The crank arm of our hand winch bears on only 4.3 mm of the shaft's flats. With a slack nut, 46 N m presses them beyond the arm's yield of 355 MPa. Design a piece under the arm that takes a share of the torque from the arm to the same flats.

Heights run from the face that sits on the shaft's bearing sleeve, 18 mm outside and 15 mm inside. A shim of 15 × 21 × 1.5 mm lies on your piece, and the arm's underside is at 4.0 mm. The arm is 24 mm wide, 5 mm thick and flat for 19 mm each way from the axis. The shaft is 14.8 mm round with flats 10 mm apart, square to the arm's width. The arm's own hole has 0.15 mm of play across the flats.

A nut clamps the stack with about 17.5 kN. Stay within 32 mm of the axis, where a bolt passes. Outdoor use; 50,000 a year.

A channel can do this: its back sits on the flats and its two lips grip the arm by the edges. It is 2.5 mm S355MC, pierced, notched and bent in a progressive die, then zinc plated.

The 2.5 mm back fills the height left under the shim and lengthens the bearing on the flats from 4.3 to 6.8 mm. Over the 10.9 mm width of a flat, the peak pressure falls from 543 to 6 × 46,250 / (6.8 × 10.9²) = 343 MPa, if both share fully. Play decides that, so it needs a test. The channel has the arm's 0.15 mm of play on the flats, so its lips must add none. With lips 0.25 mm wider than the arm, the arm would bear alone, at 543 MPa against its 355, until its hole had yielded by 0.02 to 0.04 mm. So the lips are 0.1 mm closer than the arm is wide, and grip it. Tolerances can use up that 0.1 mm, and the lips also spring, so the test must take the loosest pairs and still show how much the lips take. If that is too little, an arm of S700MC bears the 543 MPa alone.

The lips stand 23.9 mm apart, and the nut draws the arm down between them. The play on the flats leaves 0.15 mm for the holes of arm and channel to stand out of line. The lips rise to 10 mm, 1 mm above the arm's top. They are 32 mm long, which ends short of the arm's first bend. The inside bend radius is 1.25 mm, which S355MC takes. It leaves 21.4 mm of flat back for the 21 mm shim, which lifts the arm 0.25 mm clear of the bends. A radius of 2 mm would leave only 19.9 mm, and the shim would ride on the bends by 0.08 mm. The lips' upper corners are rounded by 1.5 mm.

CAD program (CadQuery, mm):

```python
"""Crank saddle."""

import cadquery as cq

KEY_D = 14.8
KEY_AF = 10
KEY_PLAY = 0.15
ARM_W = 24
SADDLE_L, SADDLE_H, SADDLE_T, SADDLE_R, SADDLE_CORNER, SADDLE_GRIP = 32, 10, 2.5, 1.25, 1.5, 0.1
SADDLE_W = ARM_W - SADDLE_GRIP + 2 * SADDLE_T  # its lips grip the arm by its edges, with no play


def double_d(depth):
    """A round hole with two flats along x, for the shaft's keyed end."""
    flats = cq.Workplane("XY").rect(2 * KEY_D, KEY_AF + KEY_PLAY).extrude(depth)
    return cq.Workplane("XY").circle((KEY_D + KEY_PLAY) / 2).extrude(depth).intersect(flats)


def channel(length, width, height, thick, radius):
    """A bent U along x, its back on z = 0."""
    inside = (
        cq.Workplane("XY", origin=(0, 0, thick))
        .box(length, width - 2 * thick, height - thick, centered=(True, True, False))
        .edges("|X and <Z")
        .fillet(radius)
    )
    return (
        cq.Workplane("XY")
        .box(length, width, height, centered=(True, True, False))
        .edges("|X and <Z")
        .fillet(radius + thick)
        .cut(inside)
    )


saddle = (
    channel(SADDLE_L, SADDLE_W, SADDLE_H, SADDLE_T, SADDLE_R)
    .edges("|Y and >Z")
    .fillet(SADDLE_CORNER)
    .cut(double_d(SADDLE_T))
)

result = saddle
```
